A finger and thumb hold a small flying spinner by two of these grips, one on each face, while its body turns freely round them at up to 1,500 rpm; the yearly need is 400,000. Taking the outer face of the ball bearing as datum, the bearing has a 5 mm bore, is 2.5 mm wide and has an inner ring 6 mm across; the turning housing round it is 10.8 mm across and rises 0.4 mm above the datum, its propeller guards start 11.8 mm from the axis and reach 2.1 mm above the datum, and free room behind ends 4 mm below it. The grip must be the first thing to touch a table, and must take a 70 N push, which may land 3 mm off centre.

Only the inner ring may be touched, or the grip would brake the spin. A collar 6 mm across therefore lands on that ring, and a 5.05 mm stem presses into its bore. The stem's end is heat-staked over the ring's far face, which leaves it 2.9 mm below the datum. At 70 N the collar's face carries 70/8.2 = 8.5 MPa; bending from an off-centre push is higher and has to be tested.

The cap is 2.6 mm high, so it stands 0.5 mm beyond the guards. It is 14.9 mm across and dished by 0.6 mm to seat a fingertip. Its underside clears the housing's lip by 0.25 mm. Forced down on one edge, it lands there only after a tilt of 0.25/5.4 = 0.046, or 2.7°. If the stem alone gives, over its 3.15 mm, that strains it by 0.046 × 2.5/3.15 = 3.7%, and ABS yields at about 2%. The lip is thus a last stop and does not spare the stem; a push on the edge belongs in the bending test.

ABS moulds well and can be staked. The mould parts at the widest edge, and the 3 mm bore of the stem and three curved slots keep the cap on the core as it opens.

The part in CadQuery (millimetres):

```python
"""Finger cap."""

import math
import cadquery as cq

LEAD_IN = 0.3
BEARING_BORE = 5
BEARING_W = 2.5
INNER_RING_D = 6
BEARING_PRESS = 0.05  # centres the stem in the ring; the heat stake holds it
STAKE_T, STAKE_LAP = 0.4, 0.35  # the stake as set: its thickness, which is also the height of the housing's lip, and how far it laps the ring
STUD_L = 0.62  # end of the stem beyond the ring, as moulded
CAP_H = 2.6
CAP_R, CAP_RIM_R, CAP_SKIRT_R = 7.45, 6.1, 6.8
CAP_EDGE_Z, CAP_SKIRT_Z = 1.2, 0
CAP_DISH = 0.6
CAP_SLOT_R, CAP_SLOT_W, CAP_SLOT_ARC = 4.7, 1.4, 54
STEM_BORE, CAP_ROOT_R = 3, 0.4
CAP_GAP = 0.25  # over the housing's lip, on which the cap lands when it is forced on its rim


def make_finger_cap(staked=True):
    """z = 0 is the face of the inner ring; the end of the stem is staked over that ring's other face.

    This is the cap as fitted; staked=False gives it as moulded, with a straight stem.
    """
    stem_r = (BEARING_BORE + BEARING_PRESS) / 2
    collar_r = INNER_RING_D / 2
    dish_z = CAP_H - CAP_DISH
    dish_r = CAP_RIM_R - 0.4
    sphere_r = (dish_r**2 + CAP_DISH**2) / (2 * CAP_DISH)
    dish_mid = (dish_r / 2, dish_z + sphere_r - math.sqrt(sphere_r**2 - (dish_r / 2) ** 2))
    under = STAKE_T + CAP_GAP
    roots = (CAP_SKIRT_R - 0.9, under), (collar_r + 0.5, under)  # of the skirt and of the collar
    end = -BEARING_W - (STAKE_T if staked else STUD_L)
    head_r = BEARING_BORE / 2 + STAKE_LAP
    tail = [(stem_r, -BEARING_W), (head_r, -BEARING_W), (head_r, end)] if staked else [(stem_r, end + LEAD_IN), (stem_r - LEAD_IN, end)]
    cap = (
        cq.Workplane("XZ")
        .moveTo(0, dish_z)
        .threePointArc(dish_mid, (dish_r, CAP_H))
        .polyline(
            [
                (CAP_RIM_R, CAP_H), (CAP_R, CAP_EDGE_Z + 0.2), (CAP_R, CAP_EDGE_Z - 0.2),
                (CAP_SKIRT_R, CAP_SKIRT_Z), (CAP_SKIRT_R - 0.6, CAP_SKIRT_Z), *roots,
                (collar_r, 0.15), (collar_r, 0), (stem_r, 0), *tail,
                (STEM_BORE / 2, end), (STEM_BORE / 2 - 0.05, under), (0, under),
            ],
            includeCurrent=True,
        )
        .close()
        .revolve(360, (0, 0, 0), (0, 1, 0))
    )
    cap = (
        cap.edges("%CIRCLE")
        .filter(lambda e: abs(e.Center().z - under) < 1e-3 and e.radius() > collar_r)
        .fillet(CAP_ROOT_R)
    )

    half = math.radians(CAP_SLOT_ARC / 2)
    inner, outer = CAP_SLOT_R - CAP_SLOT_W / 2, CAP_SLOT_R + CAP_SLOT_W / 2
    c, s = math.cos(half), math.sin(half)
    slot = (
        cq.Workplane("XY")
        .moveTo(outer * c, -outer * s)
        .threePointArc((outer, 0), (outer * c, outer * s))
        .tangentArcPoint((inner * c, inner * s), relative=False)
        .threePointArc((inner, 0), (inner * c, -inner * s))
        .tangentArcPoint((outer * c, -outer * s), relative=False)
        .close()
        .extrude(CAP_H)
    )
    for angle in (0, 120, 240):
        cap = cap.cut(slot.rotate((0, 0, 0), (0, 0, 1), angle))
    return cap


result = make_finger_cap()
```
